The sloping bed that carries a robot's chainsaw needs its lower end held to the steel frame. We need two ties a year, one 125 mm to either side of the middle.

The datum is the line where the bed's underside, rising forward at 43°, meets the level of the frame's underside. The frame's front cross tube, 20 mm square steel, lies behind that line: its front face is 6 mm back and its rear face 26 mm back. The bed is 3 mm aluminium and takes an M6 bolt 28 mm up the slope.

When the robot lands on its nose the bed tries to pull away forward. With the bolts higher up taking their share, I estimate 1.2 kN on each tie. The bed stays flat against the tie. Keep the top of the cross tube free.

Two flat faces at 43° to each other have to be joined, so the tie is a strip with one fold. It is S235, because it is welded to a steel tube, laser-cut 36 mm wide from 4 mm plate and folded at a 4 mm inside radius.

The foot runs back under the cross tube and laps it by about 18 mm, enough for fillet welds along its edges. The other leg reaches 40 mm up the bed, with a 6.6 mm hole at 28 mm and 10 mm corner radii.

The pull acts about 21 mm above the foot's mid-plane. Because the bed keeps the upper leg from turning, the two ends share the bending: 1,200 × 21/2 = 12.6 N m. On a section modulus of 36 × 16/6 = 96 mm³ that is 131 MPa, against a yield of 235. If the bolt loosened, the sharing would be lost and the foot would yield, so it takes a lock nut.

The part in build123d (millimetres):

```python
"""Bed tie. x runs forward and z up from the foot's underside, so the brief's datum line lies at x = 0, z = 4."""

import math
from build123d import *

M6_CLEAR = 6.6
PLATE_R = 4  # inside radius of the fold
BED_ANGLE = 43
TIE_W = 36
TIE_T = 4
TIE_FOOT = 22
TIE_BOLT_S = 28
TIE_END_S = 40


def fold(edge, width, angle, t, r):
    """Adds a bend to the sheet in hand, and gives the plane of the flange after it.
    edge lies on the sheet's underside, x along the bend and y off the flat; a positive angle folds up."""
    hinge = Axis(edge.from_local_coords((0, 0, t + r if angle > 0 else -r)), edge.x_dir * math.copysign(1, angle))
    end = Face(Wire.make_polygon([edge.from_local_coords((s * width / 2, 0, z)) for s, z in ((-1, 0), (1, 0), (1, t), (-1, t))]))
    revolve(end, hinge, abs(angle))
    turn = lambda v: v.rotate(Axis((0, 0, 0), hinge.direction), abs(angle))
    return Plane(origin=hinge.position + turn(edge.origin - hinge.position), x_dir=edge.x_dir, z_dir=turn(edge.z_dir))


def rim(x, y, angle):
    """The edge of a flat sheet at x, y, with the flange leaving it at that angle from +y."""
    return Plane(Pos(x, y) * Rot(0, 0, angle))


def tab(width, length, r, holes=(), d=0):
    """A flange from y = 0, with round outer corners and holes."""
    with BuildSketch(mode=Mode.PRIVATE) as face:
        Rectangle(width, length, align=(Align.CENTER, Align.MIN))
        fillet(face.vertices().group_by(Axis.Y)[-1], r)
        if holes:
            with Locations(*holes):
                Circle(d / 2, mode=Mode.SUBTRACT)
    return face.sketch


back = PLATE_R * math.tan(math.radians(BED_ANGLE / 2))
with BuildPart() as tie:
    with BuildSketch():
        with Locations(Pos(-back, 0) * Rot(0, 0, 90)):
            add(tab(TIE_W, TIE_FOOT, 3))
    extrude(amount=TIE_T)
    with BuildSketch(fold(rim(-back, 0, -90), TIE_W, BED_ANGLE, TIE_T, PLATE_R)):
        add(tab(TIE_W, TIE_END_S - back, 10, [(0, TIE_BOLT_S - back)], M6_CLEAR))
    extrude(amount=TIE_T)

result = tie.part
```
